A small waterproof servo needs a lid for its underside, 30,000 times a year. Taking z = 0 at the servo's underside and x from mid-length, the lid meets a 36 x 15 mm case at z = 2, whose room is 33.8 x 12.8 mm, with a screw post of 1.75 mm radius in each corner from z = 3.3 up, and whose rim holds a gasket to be pressed to 0.74 mm high; four 1.6 mm screws on 30.2 x 9.2 mm pull it up with 100 N each, have 4 mm washer heads 0.9 mm high that must not stand proud, and bring 1.6 x 0.6 mm O-rings. Inside lie a 27.8 x 10.8 mm circuit board, its corners cut off by 2.3 mm, with its underside at z = 2, solder tags down to z = 1.6, a 12 mm motor can from z = 3 at x = 8.6, and at one end a 5.5 mm wide rubber flange that starts at z = 2.74; the servo must survive 1 m of water.

The lid must seal, locate itself and back the board in very little height. It is moulded in PA6-GF30, parted at the seam, without slides.

A 0.8 mm lip enters the case with 0.05 mm of play per side and keeps the gasket in place. It drops to z = 2.74 under the rubber flange and under the motor can, which it would otherwise hit. I make these cuts at both ends, so the lid fits either way round.

The floor is hollowed to 1.2 mm, which leaves 0.4 mm below the solder tags. Pads over the screws stand at 1.85 mm and back the board's corners with 0.15 mm of play.

The screw heads sit in corner notches 1 mm high. Each has a gland of 3 mm diameter and 0.47 mm depth, which squeezes its O-ring by 22%. The head bears on the 5.5 mm2 outside it, at 100 / 5.5 = 18 MPa.

The model, in FreeCAD:

```python
"""Bottom cover."""

import math
import FreeCAD as App
import Part
from FreeCAD import Vector

LENGTH = 36
WIDTH = 15
CORNER_R = 1.3
LOW_SEAM, TOP_SEAM = 2, 16
EDGE_R, SOFT_R = 0.3, 0.15
NOTCH, NOTCH_R, NOTCH_H = 2.9, 2.1, 1  # for the screw heads, at the lower corners
WALL, FLOOR_T, RIB_T, LEAD_IN = 1.1, 1.2, 0.9, 0.3
ROOM_L, ROOM_W, ROOM_R = LENGTH - 2 * WALL, WIDTH - 2 * WALL, 1.2
LIP_T, LIP_H, LIP_PLAY = 0.8, 1.3, 0.05
LIP_L, LIP_W, LIP_R = ROOM_L - 2 * LIP_PLAY, ROOM_W - 2 * LIP_PLAY, ROOM_R - LIP_PLAY
GLAND_H = 0.74
DECK_TOP, DECK_T = TOP_SEAM, 1
DECK_Z = DECK_TOP - DECK_T
SCREW_X, SCREW_Y = 30.2, 9.2
SCREW_HOLE = 1.8
POST_R = 1.75
HEAD_GLAND_D = 3
HEAD_GLAND_H = 0.47
CENTRES_1 = 0.2 * (9 + 57) / 2
CENTRES_4 = 0.4 * (12 + 30) / 2
OUTPUT_X = -6.4
CENTRE_X = OUTPUT_X + CENTRES_4
MOTOR_X = CENTRE_X + CENTRES_1
BREAK = 0.1
MOTOR_D = 12
MOTOR_L = 12
INSULATOR_T = 0.2
BOARD_T = 0.8
BOARD_PLAY = 0.15
BOARD_TOP = DECK_Z - MOTOR_L - INSULATOR_T
BOARD_Z = BOARD_TOP - BOARD_T
FLANGE_T = 0.9
FLANGE_Z = LOW_SEAM + GLAND_H


def block(length, width, height, x, y, z):
    """A box centred on x, y and standing on z."""
    return Part.makeBox(length, width, height, Vector(x - length / 2, y - width / 2, z))


def rounded_rectangle(length, width, radius, z):
    """The outline of a centred rectangle with round corners, at height z."""
    x, y = length / 2 - radius, width / 2 - radius
    arcs = []
    for i, (cx, cy) in enumerate([(x, y), (-x, y), (-x, -y), (x, -y)]):
        circle = Part.Circle(Vector(cx, cy, z), Vector(0, 0, 1), radius)
        arcs.append(Part.Arc(circle, i * math.pi / 2, (i + 1) * math.pi / 2))
    edges = []
    for i in range(4):
        edges.append(Part.LineSegment(arcs[i - 1].EndPoint, arcs[i].StartPoint).toShape())
        edges.append(arcs[i].toShape())
    return Part.Wire(edges)


def hollow_outline(z):
    """The room inside the lip, less the round pads over the screw notches."""
    x, y = LIP_L / 2 - LIP_T, LIP_W / 2 - LIP_T
    sx, sy = SCREW_X / 2, SCREW_Y / 2
    r = NOTCH_R + RIB_T
    pad_x = sx - math.sqrt(r**2 - (y - sy)**2)
    pad_y = sy - math.sqrt(r**2 - (x - sx)**2)
    mid_x, mid_y = sx - r / math.sqrt(2), sy - r / math.sqrt(2)
    edges = []
    for s in (1, -1):
        a = Vector(s * x, s * pad_y, z)
        b = Vector(s * pad_x, s * y, z)
        c = Vector(-s * pad_x, s * y, z)
        d = Vector(-s * x, s * pad_y, z)
        e = Vector(-s * x, -s * pad_y, z)
        edges += [
            Part.Arc(a, Vector(s * mid_x, s * mid_y, z), b).toShape(),
            Part.LineSegment(b, c).toShape(),
            Part.Arc(c, Vector(-s * mid_x, s * mid_y, z), d).toShape(),
            Part.LineSegment(d, e).toShape(),
        ]
    return Part.Wire(edges)


def corner_posts(z, height):
    """The four screw posts at height z, each run into its corner of the room."""
    posts = []
    for sx in (-1, 1):
        for sy in (-1, 1):
            post = block(4 * POST_R, 4 * POST_R, height,
                         sx * (SCREW_X / 2 + POST_R), sy * (SCREW_Y / 2 + POST_R), z)
            upright = [e for e in post.Edges if e.BoundBox.ZLength > BREAK]
            posts.append(post.makeFillet(POST_R, upright))
    return posts


def lip(z):
    """The locating lip of a seam, with the screw posts in its corners."""
    top = LOW_SEAM + LIP_H
    outline = rounded_rectangle(LIP_L, LIP_W, LIP_R, z)
    ring = Part.Face(outline).extrude(Vector(0, 0, top - BREAK - z))
    lead_in = Part.makeLoft([
        rounded_rectangle(LIP_L, LIP_W, LIP_R, top - BREAK),
        rounded_rectangle(LIP_L - 2 * LEAD_IN, LIP_W - 2 * LEAD_IN, LIP_R - LEAD_IN, top),
    ], True, True)
    room = block(LIP_L - 2 * LIP_T, LIP_W - 2 * LIP_T, top - z, 0, 0, z)
    for post in corner_posts(z, top - z):
        room = room.cut(post)
    return ring.fuse(lead_in).removeSplitter().cut(room)


pad_z = BOARD_Z - BOARD_PLAY
cover = Part.Face(rounded_rectangle(LENGTH, WIDTH, CORNER_R, 0)).extrude(Vector(0, 0, LOW_SEAM))
cover = cover.makeFillet(SOFT_R, [e for e in cover.Edges if e.CenterOfMass.z < 0.01])

# hollow inside, with pads over the screw notches that back the board's corners
hollow = Part.Face(hollow_outline(FLOOR_T)).extrude(Vector(0, 0, LOW_SEAM - FLOOR_T))
cover = cover.cut(hollow)
floor_edges = [e for e in cover.Edges
               if abs(e.CenterOfMass.z - FLOOR_T) < 0.001 and e.BoundBox.ZLength < BREAK]
cover = cover.makeFillet(EDGE_R, floor_edges)
cover = cover.cut(block(LIP_L - 2 * LIP_T, LIP_W - 2 * LIP_T, LOW_SEAM - pad_z, 0, 0, pad_z))
cover = cover.fuse(lip(pad_z)).removeSplitter()

# the lip ends level with the gland under the grommet's flange and under the motor
for side in (-1, 1):
    cover = cover.cut(block(2 * (WALL + FLANGE_T), SCREW_Y - 2 * POST_R, LIP_H,
                            side * LENGTH / 2, 0, FLANGE_Z))
    cover = cover.cut(block(MOTOR_D / 2, WIDTH, LIP_H, side * MOTOR_X, 0, FLANGE_Z))

# corner notches for the screw heads
screw = Vector(SCREW_X / 2, SCREW_Y / 2, 0)
head = screw + Vector(0, 0, NOTCH_H)
notch = Part.makeCylinder(NOTCH_R, NOTCH_H, screw).multiFuse([
    block(2 * NOTCH, 2 * NOTCH, NOTCH_H, LENGTH / 2, WIDTH / 2, 0),
    Part.makeCylinder(HEAD_GLAND_D / 2, HEAD_GLAND_H, head),
    Part.makeCylinder(SCREW_HOLE / 2, LOW_SEAM + LIP_H, head),
]).removeSplitter()
notches = [notch, notch.mirror(Vector(0, 0, 0), Vector(1, 0, 0))]
notches += [n.mirror(Vector(0, 0, 0), Vector(0, 1, 0)) for n in notches]
for n in notches:
    cover = cover.cut(n)

result = cover.removeSplitter()
Part.show(result)
```
